- Last gear of a robot vacuum's wheel drive; it turns the wheel's axle.
- Datum: the axle's axis, with z 0 on the end face of the bush that the axle runs in (4 mm bore, 8 mm outside).
- Axle: knurled seat, 4.6 mm across, from z 0.8 to 6.7, then a head 6.8 mm across.
- Driving pinion: PA6, module 0.8, 12 teeth, profile shift +0.3, 16.4 mm away, z 0.7 to 7.8. The ratio is 2.42:1.
- A larger gear passes over from z 7.8 upward.
- Case wall: 14.3 mm from the axis.
- Torque at the axle: 0.1 N m in use, 0.3 N m at peak, both ways, at 90 rpm. Greased.
- Quantity: 200,000 yearly.

This gear carries the highest torque in the train: 0.3 N m at a pitch radius of 11.6 mm is 26 N on a tooth. I make the 29 teeth 6 mm wide, nearly all the height there is, and the stress is 26/(6 × 0.8 × 0.3) = 18 MPa. Acetal takes that and pairs well with the PA6 pinion. A shift of -0.3 answers the pinion's.

A solid disc of that thickness would shrink unevenly and pull the teeth out of round. So a ring-shaped groove from the head's side leaves a 2.4 mm web, between a rim about 2 mm thick under the teeth and a hub 9 mm across.

The 4.5 mm bore presses onto the knurl, and the axle's head backs it. On the other side a 7.4 mm collar stands 0.5 mm proud, so that only the collar can touch the bush, with 0.2 mm of play.

CAD program (build123d, mm):

```python
"""Axle gear. z = 0 is the case's inner side, 2 mm below the bush's end face, so every level here is 2 more than in the brief."""

import functools
import math
from build123d import *

THIN = 2  # small housings
DRAFT = 1  # degrees
SIDES = (1, -1)  # right, left
WHEEL_STAGES = [(0.5, 12, 30), (0.5, 12, 36), (0.6, 12, 40), (0.8, 12, 29)]  # module, pinion, wheel: 60 to 1
SHIFT, BACKLASH = 0.3, 0.16  # of the module
GEAR_LEVELS = [(2.7, 5.7), (6.2, 9.2), (9.8, 13.5)]  # from the case's inner side
ADD = Mode.ADD
CUT = Mode.SUBTRACT


def tan(degrees):
    return math.tan(math.radians(degrees))


def polar(r, degrees, at=(0, 0)):
    return at[0] + r * math.cos(math.radians(degrees)), at[1] + r * math.sin(math.radians(degrees))


def discs(d, places=((0, 0),), bore=0):
    with BuildSketch() as sketch:
        with Locations(*places):
            Circle(d / 2)
            if bore:
                Circle(bore / 2, mode=CUT)
    return sketch.sketch


def gear(module, teeth, shift, turn=0):
    """Involute teeth of 20 degrees; each flank is one arc. A pinion has a tooth on the x axis, a wheel a gap opposite."""
    pitch = module * teeth / 2
    base, tip, root = pitch * math.cos(math.radians(20)), pitch + module * (1 + shift), pitch - module * (1.25 - shift)
    inv = lambda r: math.sqrt((r / base) ** 2 - 1) - math.acos(base / r)
    half = lambda r: math.degrees((math.pi / 2 + 2 * shift * tan(20) - BACKLASH / 2) / teeth + inv(pitch) - inv(max(r, base)))
    start = max(root, base)
    radii, step = (start, (start + tip) / 2, tip), 360 / teeth
    mid = turn + (180 + step / 2) * (shift < 0)
    gap = [polar(start, mid + half(start)), polar(start, mid + step - half(start))]
    if start > root:
        gap[1:1] = [polar(root, mid + half(start) + step * 0.06), polar(root, mid + step * 0.94 - half(start))]
    with BuildLine(mode=Mode.PRIVATE) as tooth:
        for s in SIDES:
            ThreePointArc(*[polar(r, mid + s * half(r)) for r in radii])
        Line(polar(tip, mid - half(tip)), polar(tip, mid + half(tip)))
        Polyline(*gap)
    edges = tooth.edges()
    with BuildSketch() as sketch:
        add(Face(Wire([edge.rotate(Axis.Z, step * k) for k in range(teeth) for edge in edges])))
    return sketch.sketch


def drafted(sketch, z0, z1, draft=DRAFT, on=Plane.XY):
    """The sketch at level z0, drawn to z1 with its sides leaning in by the draft."""
    solids, way = [], math.copysign(1, z1 - z0)
    for face in sketch.faces():
        solid = Solid.extrude(face.moved(Location((0, 0, z0))), (0, 0, z1 - z0))
        if draft:
            walls = [f for f in solid.faces() if abs(f.normal_at().Z) < 0.1]
            solid = solid.draft(walls, Plane(origin=(0, 0, z0), z_dir=(0, 0, way)), draft)
        solids.append(solid.moved(on.location))
    return solids


def pad(sketch, z0, z1, draft=DRAFT, on=Plane.XY, mode=ADD):
    add(drafted(sketch, z0, z1, draft, on), mode=mode)


def pocket(sketch, z0, z1, draft=DRAFT, on=Plane.XY):
    pad(sketch, z0, z1, draft, on, CUT)


AXLE_GEAR = (THIN + 0.2, 8.7)
AXLE_SEATS = (4.6, 3.7)  # knurled, for the gear and the hub


@functools.cache
def make_axle_gear():
    low, top = AXLE_GEAR
    with BuildPart() as wheel:
        pad(gear(*WHEEL_STAGES[3][::2], -SHIFT), GEAR_LEVELS[0][0], top, 0)
        pocket(discs(16.4, bore=9), top, GEAR_LEVELS[0][0] + 2.4)
        pad(discs(7.4), low, GEAR_LEVELS[0][0], 0)
        pocket(discs(AXLE_SEATS[0] - 0.1), low, top, 0)
    return wheel.part


result = make_axle_gear()
```
